- Job: carry a small roller in the tip of a prop, so that it rolls on a track while the wearer walks and retreats when the wearer sits.
- Datum: the roller's axis when its rim is flush with the tip's 5 mm radius, which bears on the track under load; forward is out of the tip. The track crosses the prop at 28° to 38°.
- Roller: 623 ball bearing, 3 × 10 × 4 mm, on a 3 mm m6 dowel 26 mm long that sticks out on both sides.
- Travel: 0.4 mm back to 1.2 mm forward, set by the dowel in 3.1 mm wide slots through the tip's side walls, which also keep the fork in and upright.
- Pocket in the prop: 8.4 mm wide, open above and below, in a tip 10 mm deep. Its floor lies 17 mm behind the datum and has a central hole, 3.1 mm across and 9 mm deep.
- Spring: 4.4 mm outside, 3.6 mm inside, 9.5 mm long at the datum, pushing forward from the pocket's floor.
- Load on the roller: 1 to 2 N in walking, and up to 4 N when it is pressed flush, as its spring then pushes with 2 N at about 30° to the track; the solid tip takes the sitter's weight.
- 4,000 a year, in dust.

With only 4 N to carry, the fork is a matter of guidance and easy machining. Free-cutting brass suits both. It is turned to 8 mm, slotted and reamed.

A 3 mm stem, 15 mm long, runs back through the spring into the prop's hole. It keeps the spring straight, still has 4.3 mm in the hole when the roller is fully out, and stays 3.1 mm off the bottom when it is fully in. The 8 mm body has 0.2 mm of play on each side of the pocket, and its rear shoulder, 7.5 mm behind the axis, seats the spring.

The slot is 4.4 mm wide for a 4 mm bearing and ends 0.5 mm behind its rim. The fork's front stops 3 mm ahead of the axis, which keeps its corners 0.5 mm inside the roller's rim and so off the track. The dowel is pressed through both prongs.

The model, in CadQuery:

```python
"""Roller fork."""

import cadquery as cq

LEAD_IN = 0.3
AXLE_D = 3
FORK_D, FORK_GAP, FORK_X, FORK_FLOOR, FORK_STEM = 8, 4.4, (-7.5, 3), -5.5, 15  # from the roller's axis


def cross_hole(d, width, lead=LEAD_IN):
    """The room of a hole across a link, with a lead-in at both faces."""
    half, r = width / 2, d / 2
    return (
        cq.Workplane("XY")
        .polyline([(0, -half), (r + lead, -half), (r, lead - half), (r, half - lead), (r + lead, half), (0, half)])
        .close()
        .revolve(360, (0, 0, 0), (0, 1, 0))
    )


FORK_PROFILE = [(FORK_X[0] - FORK_STEM, 0), (FORK_X[0] - FORK_STEM, AXLE_D / 2 - LEAD_IN), (FORK_X[0] - FORK_STEM + LEAD_IN, AXLE_D / 2),
                (FORK_X[0], AXLE_D / 2), (FORK_X[0], FORK_D / 2), (FORK_X[1], FORK_D / 2), (FORK_X[1], 0)]

gap = (
    cq.Workplane("XY")
    .box(10 - FORK_FLOOR, FORK_GAP, 2 * FORK_D, centered=(False, True, True))
    .translate((FORK_FLOOR, 0, 0))
)

fork = (
    cq.Workplane("XY")
    .polyline(FORK_PROFILE)
    .close()
    .revolve(360, (0, 0, 0), (1, 0, 0))
    .cut(gap)
    .cut(cross_hole(AXLE_D, FORK_D))
)

result = fork
```
